- It closes the rear and underside of a motor hood on a travelling robot head, and anchors the head's cable chain.
- Datum: head's middle, rear face of its mounting plate, lower edge of the hood's sides. y runs rearward.
- Plate: M4 threads at x -30 and 40, z 17, reached only from behind.
- Hood: sides 109.6 mm apart inside, ending at y 98; roof underside at z 138.5.
- Motor: 56 mm square about x 24, z 99, reaching y 85.
- Chain bracket on the rear face: M3 at z 99, x 6 and 18 on one hand, -6 and -18 on the other.
- Home flag under the floor: M3 at x 0, y 64 and 71.
- Five leads, the thickest 4.5 mm, enter from behind, on either side by hand.
- Loads: chain drag and shaking at 6 m/s².
- One a head, 400 a year; one piece should serve both hands.

One sheet can do all of this with two bends: a short leg up the plate, a floor, and a rear wall. I cut it from 1.5 mm steel by laser and bend it with a 1.5 mm inside radius. Welding a box would add work and gain nothing here.

It is 108.8 mm wide and ends 0.4 mm below the roof, so the hood slips over it after painting. The rear wall's inner face is 11.5 mm behind the motor.

The plate's screws sit behind the rear wall, so two 9 mm holes in line with them let the key through. Leads enter by an 18 mm hole on either side. With the bracket's holes mirrored as well, one piece serves both heads.

A 1.5 mm sheet holds too few turns of M3, so clinch nuts carry bracket and flag. The piece is tumbled and powder coated with the nuts' threads plugged.

The model, in FreeCAD:

```python
"""Hood back, with x from the head's middle, y and z as the machine's: the brief's datum is at x 0, y 464, z 615."""

import FreeCAD as App
import Part
from FreeCAD import Vector

DOWN = Vector(0, 0, -1)
FRONT = Vector(0, -1, 0)
BACK = Vector(0, 1, 0)
CLEAR = {3: 3.4, 4: 4.5, 5: 5.5, 6: 6.6, 8: 9}  # ISO 273 medium
CLINCH = {3: (4.2, 6.3, 1.5), 4: (5.4, 7.9, 2)}  # self-clinching nuts: hole, body, height


def grid(xs, ys, z=0):
    return [(x, y, z) for x in xs for y in ys]


def pair(half, middle=0):
    return middle - half, middle + half


FLAG_HOLES = grid([0], (8, 15))
CABLE_HOLE = 18
BEAM_Z = 529
BEAM_H = 94
X_POSE = 260
X_SENSOR_Y = 520
CHAIN_R = 55
CHAIN_H = 20
CHAIN_BEND_X = 153
CHAIN_HIGH = 109
CHAIN_LUG_HOLES = (4, 16)
CHAIN_LUG_Z = 18
HEAD_W = 112
HEAD_BACK = 464
HOOD_BACK = 562
HEAD_TOP = 755
HOOD_LOW = 615
HEAD_T = 1.2
HOOD_T = 1.5
HOOD_SCREWS, HOOD_HOLE = [(-30, 632), (40, 632)], (41, 660)


def holes(spots, way, d, depth):
    """Holes that open toward way."""
    return [Part.makeCylinder(d / 2, depth, Vector(*spot), way * -1) for spot in spots]


def shifted(spots, x=0, y=0, z=0):
    return [(a + x, b + y, c + z) for a, b, c in spots]


def round_off(shape, corners, radius):
    """Fillet the bends along x that pass through these (y, z) corners."""
    middles = [Vector(0, y, z) for y, z in corners]
    edges = [e for e in shape.Edges if any(e.CenterOfMass.distanceToPoint(m) < 1e-3 for m in middles)]
    return shape.makeFillet(radius, edges)


CHAIN_Z = BEAM_Z + BEAM_H / 2 + CHAIN_H / 2 + CHAIN_R
HOOD_LUG_SCREWS = [(side * (CHAIN_BEND_X + CHAIN_HIGH - X_POSE + x), HOOD_BACK, CHAIN_Z + CHAIN_R + CHAIN_LUG_Z) for side in (-1, 1) for x in CHAIN_LUG_HOLES]
HOOD_FLAG_SCREWS = shifted(FLAG_HOLES, 0, X_SENSOR_Y, HOOD_LOW)

t = HOOD_T
half = HEAD_W / 2 - HEAD_T - 0.4
lip_top = HOOD_SCREWS[0][1] + 8
back_top = HEAD_TOP - HOOD_T - 0.4
outer = [(HEAD_BACK, HOOD_LOW), (HOOD_BACK, HOOD_LOW)]
inner = [(HOOD_BACK - t, HOOD_LOW + t), (HEAD_BACK + t, HOOD_LOW + t)]
line = [(HEAD_BACK, lip_top), *outer, (HOOD_BACK, back_top), (HOOD_BACK - t, back_top), *inner, (HEAD_BACK + t, lip_top)]
section = Part.Face(Part.makePolygon([Vector(-half, y, z) for y, z in [*line, line[0]]]))
back = section.extrude(Vector(2 * half, 0, 0))
back = round_off(back, inner, t)
back = round_off(back, outer, 2 * t)

cuts = holes([(x, HEAD_BACK, z) for x, z in HOOD_SCREWS], FRONT, CLEAR[4], t)
cuts += holes([(x, HOOD_BACK, z) for x, z in HOOD_SCREWS], BACK, 9, t)  # for the driver
cuts += holes([(x, HOOD_BACK, HOOD_HOLE[1]) for x in pair(HOOD_HOLE[0])], BACK, CABLE_HOLE, t)
cuts += holes(HOOD_LUG_SCREWS, BACK, CLINCH[3][0], t)
cuts += holes(HOOD_FLAG_SCREWS, DOWN, CLINCH[3][0], t)

result = back.cut(cuts)
Part.show(result)
```
